A CT scanning machine has two upright stone columns, which are craned into place and may be moved again years later. Each column needs permanent lifting points in its two smooth side faces.

- Takes a standard M20 lifting eye, screwed in square to the side face, with at least 30 mm of thread.
- Four points per column, two columns per machine, ten machines a year: 80 pieces.
- A fitted column weighs up to 1,060 kg and may hang on two points, so each must hold 5.2 kN, across its axis or along it.
- The stone can be bored to suit, up to 60 mm in diameter and 100 mm deep from the side face.
- Nothing may stand proud of that face.
- Stone cannot be tapped, and must not be stained or split by rust.
- Indoor use, with damp possible in transport.

Stone holds no thread, so the load has to spread over a large bonded surface. A plain cylinder, 40 mm in diameter and 60 mm long, gives π x 40 x 58 = 7,300 mm² between its chamfers. Pulled straight out, 5.2 kN puts only 0.7 MPa on the epoxy. Pulled sideways through an eye whose ring stands 35 mm out, it also tips, and presses on the stone with up to 7.5 x 5,200/(40 x 60) = 16 MPa, well under the 100 MPa and more that granite bears.

The M20 thread is 36 mm deep, 1.8 times its diameter, and leaves 10 mm of wall round it. The core hole stops at 44 mm, which gives the tap room to run out and keeps a 16 mm floor, so adhesive cannot rise into the thread.

Stainless 303 does not rust in the stone, and it turns and taps easily from bar. The part is one turning job: face, chamfer, drill and tap. The 1 mm chamfers help it into its bore. The outer end sits flush.

CAD program (FreeCAD, mm):

```python
"""Lifting insert."""

import FreeCAD as App
import Part
from FreeCAD import Vector

d = 40
length = 60
edge = 1
thread = 20
core = 17.5
depth = 36
drilled = 44


def rod(d, low, high):
    return Part.makeCylinder(d / 2, high - low, Vector(0, 0, low))


body = rod(d, -length, 0)
body = body.makeChamfer(edge, [e for e in body.Edges if isinstance(e.Curve, Part.Circle)])
body = body.cut(rod(thread, -depth, 0))
body = body.cut(rod(core, -drilled, 0))

result = body.removeSplitter()
Part.show(result)
```
